A cold plate is pressed on its processor by this spring, with 1.1 to 1.8 kN in all. From its middle (x, y in mm), it rests on a bar 21 wide and 4 long, between two 2.8 mm pegs at (0, ±9) that stand 1.95 above the bar. Six 5 mm screws at (±42.5, 0) and (±25, ±54.5) each pull it down by 1.7 mm through a collar 7.6 across, and stop there. Hose ports fill 8 mm round (19.3, -34) and (-19.3, 34), and their fittings the room on the right beyond x = 28 from y = -41 to -10, on the left beyond x = -28 from y = 27 to 44, and beyond x = -30.5 on to y = 58. Technicians also lift the whole unit by it. The maker's presses are light, and it needs 20,000 a year.

Six arms on one spine give six springs in a single piece. I laser cut it from hardened and tempered spring strip, 2.66 mm thick, which light presses couldn't blank; it is then tumbled and painted.

The corner arms are 10 mm wide and meet the spine where it has narrowed past the hose ports to about 10.5 mm, so the spine bends with them. Straight arms to the side screws would be too short: with a lever of 23.7 mm and a stiff root, 1.7 mm of travel means about 2,500 MPa. Each side arm is therefore a hook that leaves the spine further along and turns back to its screw, on the side free of hose fittings. I estimate 330 N from each hook and 150 or 215 N from each corner arm: 1.4 kN at about 815 MPa, still to be tested.

The eyes are 5.6 mm, so the arms can tilt on their screws. Two blind holes, 3 mm wide and 2.2 deep, take the pegs; the laser can't cut these, so they are milled with a carbide cutter before tumbling.

The part in FreeCAD (millimetres):

```python
"""Load plate."""

import FreeCAD as App
import Part
from FreeCAD import Vector

SIDE_X, END_X, END_Y = 42.5, 25, 54.5
MOUNTS = [(-SIDE_X, 0), (SIDE_X, 0), (-END_X, -END_Y), (END_X, END_Y), (END_X, -END_Y), (-END_X, END_Y)]
PLATE_T, ARM_W, SPINE_W, NECK_X, WAIST_Y, EYE_D = 2.66, 10, 30, 3.8, 23, 5.6
HOOK_ROOT, HOOK_IN, HOOK_OUT = 6, (39.5, 17), (44.5, 26.7)
PEG_Y = 9
PEG_HOLE, PEG_DEPTH = 3, 2.2


def outline(corners):
    """A plate with a polygon of corners (x, y, radius)."""
    points = [Vector(x, y, 0) for x, y, r in corners]
    body = Part.Face(Part.makePolygon(points + points[:1])).extrude(Vector(0, 0, PLATE_T))
    for x, y, r in corners:
        if r:
            middle = Vector(x, y, PLATE_T / 2)
            edge = min(body.Edges, key=lambda e: e.CenterOfMass.distanceToPoint(middle))
            body = body.makeFillet(r, [edge])
    return body


def load_plate():
    """Six leaf springs on one spine; the hooks make the middle arms softer than straight ones, though still stiffer than the corner arms."""
    tip, inner, outer, spine = END_X + ARM_W / 2, END_Y - ARM_W / 2, END_Y + ARM_W / 2, SPINE_W / 2
    half = [(tip, -outer, 4), (tip, -inner, 4), (NECK_X, -inner, 2.5), (spine, -WAIST_Y, 40), (spine, HOOK_ROOT, 4),
            (spine + HOOK_IN[1] - HOOK_ROOT, HOOK_IN[1], 8), (*HOOK_IN, 10), (HOOK_IN[0], 0, 0), (HOOK_OUT[0], 0, 0), (*HOOK_OUT, 18),
            (spine + 0.5, HOOK_OUT[1], 8), (NECK_X, inner, 2.5), (tip, inner, 4), (tip, outer, 4)]
    pads = [Part.makeCylinder(ARM_W / 2, PLATE_T, Vector(x, y, 0)) for x, y in MOUNTS[:2]]
    eyes = [Part.makeCylinder(EYE_D / 2, PLATE_T, Vector(x, y, 0)) for x, y in MOUNTS]
    plate = outline([(k * x, k * y, r) for k in (1, -1) for x, y, r in half])
    plate = plate.multiFuse(pads).removeSplitter()
    roots = [e for e in plate.Edges
             if e.BoundBox.ZLength > PLATE_T / 2
             and abs(e.CenterOfMass.x) > HOOK_IN[0] - 0.1 and 1 < abs(e.CenterOfMass.y) < ARM_W / 2]
    return plate.makeFillet(2, roots).cut(eyes)


pegs = [Part.makeCylinder(PEG_HOLE / 2, PEG_DEPTH, Vector(0, y, 0)) for y in (-PEG_Y, PEG_Y)]

result = load_plate().cut(pegs)
Part.show(result)
```
